Blast air has to get from a hose into a hole in a tool head's base plate, and the only free place is the gap between two motors. This part makes the connection.

From the air hole in the plate's top face as datum:
- The air hole is 3 mm across and goes down through the plate.
- An M4 screw comes up through the plate 9 mm behind it.
- The hose elbow has an M5 thread and must face forward, 18 mm above the plate.
- The motors leave a gap 12 mm wide, centred on the hole. The right-hand motor slides 1 mm either way to tension its belt, so the gap can be 11 to 13 mm.
- A junction box hangs 81 mm above the plate.

The air is at 0.5 bar. A slight leak at the joint does no harm. The head moves quickly and oil mist is present. 40 a year.

At 0.5 bar the air lifts the part with 0.05 × 7 mm² = 0.35 N, so one M4 screw and a flat face are enough. I put no seal in the joint.

It is a brass bar 10 × 20 × 26 mm, drilled and tapped from its base and its front, and left uncoated. Brass cuts cleanly in small threads and does not rust. The 10 mm width leaves 1 mm to each motor, but nothing to the right-hand one when that is slid fully in. So push the part toward the left-hand motor, as far as the screw's clearance lets it go, while the screw is tightened. The motors also keep the part from turning far on its single screw.

A 3 mm hole rises 22 mm from the base and meets the M5 port, which enters 8 mm from the front at height 18. The M4 thread is 10 mm deep and ends below that port. The passages need only the lowest 22 mm, so the bar ends 4 mm above them. A bar of 78 mm, which would fill the height under the junction box, would carry no more air and put another 52 × 200 mm³ of brass, about 90 g, on a head that moves quickly.

The model, in CadQuery:

```python
"""Air manifold. The origin is the middle of its base, 5 mm behind the air hole; z is up and the front faces -y."""

import cadquery as cq

BACK, UP = (0, 1, 0), (0, 0, 1)

PITCH = {4: 0.7, 5: 0.8}
TAP_DRILL = {4: 3.3, 5: 4.2}
MANIFOLD = (10, 20, 26)


def drilled(point, way, d, depth):
    return cq.Workplane(cq.Plane(point, (1, 0, 0), way)).circle(d / 2).extrude(depth)


def tapped(point, way, size, depth):
    """A thread at its major diameter; a blind one is drilled 2.5 pitches deeper."""
    thread = drilled(point, way, size, depth)
    return thread.union(drilled(point, way, TAP_DRILL[size], depth + 2.5 * PITCH[size]))


wide, deep, high = MANIFOLD
result = (
    cq.Workplane("XY")
    .box(wide, deep, high, centered=(True, True, False))
    .cut(tapped((0, 4, 0), UP, 4, 10))
    .cut(drilled((0, -5, 0), UP, 3, 22))
    .cut(tapped((0, -deep / 2, 18), BACK, 5, 8))
)
```
